A round cover closes the grease room over a robot's wrist reducer and forms the wrist's outer side, where it gets knocked. Zero is the reducer case's outer face, outward positive.

The case is 280 mm across and 65 mm thick, with an O-ring groove from 224 to 232 mm diameter in that face. It has sixteen 11 mm holes on a 252 mm circle, in line with M10 threads in the housing behind. The same screws must clamp cover and case to the housing, and the joint has to pass 8.5 kNm by friction.

Inside, an output flange 184 mm across turns with screw heads that stand out to +19 mm. Fitters need to fill and vent the grease here through two M12 × 1.5 plugs. Dust and splashes; 300 a year.

This cover is a clamping ring as much as a lid. Sixteen M10 screws of class 12.9, at about 47 kN each, hold 16 × 47 × 0.12 × 0.126 = 11.4 kNm against the 8.5 asked. Each head presses on about 106 mm² with 440 MPa, which would dent common aluminium, so the cover is S355, turned and painted.

The rim runs from 208 to 276 mm across and is 30 mm thick, so it covers the O-ring and the screw circle. Heads sink 11 mm, out of reach of knocks, and leave 19 mm of steel beneath.

The middle is a 10 mm disc over a recess 20 mm deep, which clears the turning screw heads by 1 mm. A 5 mm chamfer takes off the outer corner. The two plug threads go right through the disc, one at the centre and one 57 mm off it.

CAD program (build123d, mm):

```python
"""Wrist cover."""

import math
from collections import namedtuple
from build123d import *

PITCH = {3: 0.5, 4: 0.7, 5: 0.8, 6: 1, 8: 1.25, 10: 1.5, 12: 1.75, 16: 2, 20: 2.5, 24: 3}
CLEAR = {3: 3.4, 4: 4.5, 5: 5.5, 6: 6.6, 8: 9, 10: 11, 12: 13.5, 16: 17.5, 20: 22, 24: 25}
SINK = {6: 11, 8: 15, 10: 18, 12: 20, 16: 26, 20: 33}
WAY = {"+X": (1, 0, 0), "-X": (-1, 0, 0), "+Y": (0, 1, 0), "-Y": (0, -1, 0), "+Z": (0, 0, 1), "-Z": (0, 0, -1)}


def polar(r, angle):
    return r * math.cos(math.radians(angle)), r * math.sin(math.radians(angle))


def ring(r, count, first=0):
    return [polar(r, first + 360 * k / count) for k in range(count)]


def rect(x0, x1, y0, y1, r=0):
    return [(x0, y0, r), (x1, y0, r), (x1, y1, r), (x0, y1, r)]


def bends(corners, inset=0):
    """For corners (x, y, radius), moved in by inset: where each corner's arc starts, its middle and its end."""
    points = [Vector(c[0], c[1]) for c in corners]
    hand = math.copysign(1, sum(a.cross(b).Z for a, b in zip(points, points[1:] + points[:1])))
    rows = []
    for k, (point, corner) in enumerate(zip(points, corners)):
        a, b = (point - points[k - 1]).normalized(), (points[(k + 1) % len(points)] - point).normalized()
        turn = math.atan2(a.cross(b).Z, a.dot(b))
        point += Vector(0, 0, hand).cross(a + b) * (inset / (1 + a.dot(b)))
        radius = max(corner[2] - inset * math.copysign(1, turn * hand), 0.4) if len(corner) > 2 and corner[2] else 0
        rows.append((point, a, b, abs(turn), radius * math.tan(abs(turn) / 2)))
    room = [min(1, 0.99 * (p[0] - q[0]).length / max(p[4] + q[4], 1e-9)) for p, q in zip(rows, rows[1:] + rows[:1])]
    arcs = []
    for k, (point, a, b, turn, reach) in enumerate(rows):
        reach *= min(room[k - 1], room[k])
        arcs.append((point - a * reach, point + (b - a).normalized() * reach * math.tan(turn / 4) if reach else None, point + b * reach))
    return arcs


def outline(corners, inset=0):
    """The face inside a polygon with rounded corners."""
    arcs, sides = bends(corners, inset), []
    for (start, middle, end), following in zip(arcs, arcs[1:] + arcs[:1]):
        if middle is not None:
            sides.append(Edge.make_three_point_arc(start, middle, end))
        sides.append(Edge.make_line(end, following[0]))
    face = Face(Wire(sides))
    return face if face.normal_at().Z > 0 else outline(corners[::-1], inset)


def point_on(way, level, spot=(0, 0)):
    """A spot on the plane square to way: (y, z) for X, (x, z) for Y, (x, y) for Z."""
    at = list(spot)
    at.insert("XYZ".index(way[1]), level)
    return Vector(*at)


def facing(way, level=0, spot=(0, 0)):
    return Location(Plane(point_on(way, level, spot), x_dir=(0, 1, 0) if way[1] == "X" else (1, 0, 0), z_dir=WAY[way]))


def turned(profile):
    """Corners (r, z, radius) revolved about Z."""
    with BuildPart() as part:
        with BuildSketch(Plane.XZ):
            add(outline(profile))
        revolve(axis=Axis.Z)
    return part.part


Cut = namedtuple("Cut", "kind way level spots d depth free lead")
CENTRE = [(0, 0)]
ABOVE = 8  # a feature clears this much over its plane


def drilled(way, level, d, depth, spots=CENTRE):
    return Cut("drill", way, level, spots, d, depth, 0, 0)


def sunk(way, level, d, depth, spots=CENTRE):
    return Cut("sink", way, level, spots, d, depth, 0, 0)


def tapped(way, level, m, depth, spots=CENTRE, pitch=0):
    return Cut("tap", way, level, spots, m, depth, 0, pitch or PITCH[m])


def pilot_hole(cut):
    """Diameter and full depth of the drill that goes first."""
    if cut.kind == "tap":
        return cut.d - cut.lead, cut.depth + 3 * cut.lead
    return (cut.d - (0.15 if cut.d < 13 else 0.25), cut.depth + cut.lead) if cut.kind == "ream" else (cut.d, cut.depth)


def cutter(cut):
    """What a feature takes away, standing on its own plane."""
    r, floor = cut.d / 2, -cut.depth
    if cut.kind == "collar":
        return turned([(r, floor), (cut.free / 2, floor), (cut.free / 2, ABOVE), (r - cut.lead, ABOVE), (r - cut.lead, 0), (r, -cut.lead)])
    if cut.kind == "seat" and cut.lead:
        return turned([(0, floor), (r, floor), (r, -cut.lead), (r + cut.lead, 0), (r + cut.lead, ABOVE), (0, ABOVE)])
    if cut.kind in ("face", "seat", "sink"):
        return turned(rect(0, r, floor, ABOVE))
    d, depth = pilot_hole(cut)
    wider = [(d / 2, floor)] * (depth > cut.depth) + [(r, floor)] * (d < cut.d)
    return turned([(0, -depth - 0.3 * d), (d / 2, -depth), *wider, (r, ABOVE), (0, ABOVE)])


def places(cut, lift=0):
    return [facing(cut.way, cut.level, spot) * Pos(0, 0, lift) for spot in cut.spots]


def machine(cuts):
    """Takes the features off the part that is being built."""
    tools = []
    for cut in cuts.values():
        tool = cutter(cut)
        tools += [place * tool for place in places(cut)]
    if tools:
        add(tools, mode=Mode.SUBTRACT)


PLUG_M, PLUG_PITCH = 12, 1.5  # DIN 908 grease plugs
COVER_BOLTS = ring(126, 16, 11.25)
COVER_T, COVER_PORTS = 30, [(0, 0), (34, -46)]
WRIST_COVER = [(104, 0), (138, 0), (138, COVER_T - 5), (133, COVER_T), (0, COVER_T), (0, 20), (104, 20)]
WRIST_COVER_CUTS = {"bolts": drilled("+Z", COVER_T, CLEAR[10], COVER_T, COVER_BOLTS), "heads": sunk("+Z", COVER_T, SINK[10], 11, COVER_BOLTS), "grease ports": tapped("+Z", COVER_T, PLUG_M, 14, COVER_PORTS, PLUG_PITCH)}
blank = turned(WRIST_COVER)
cuts = WRIST_COVER_CUTS

with BuildPart() as part:
    add(blank)
    machine(cuts)

result = part.part
```
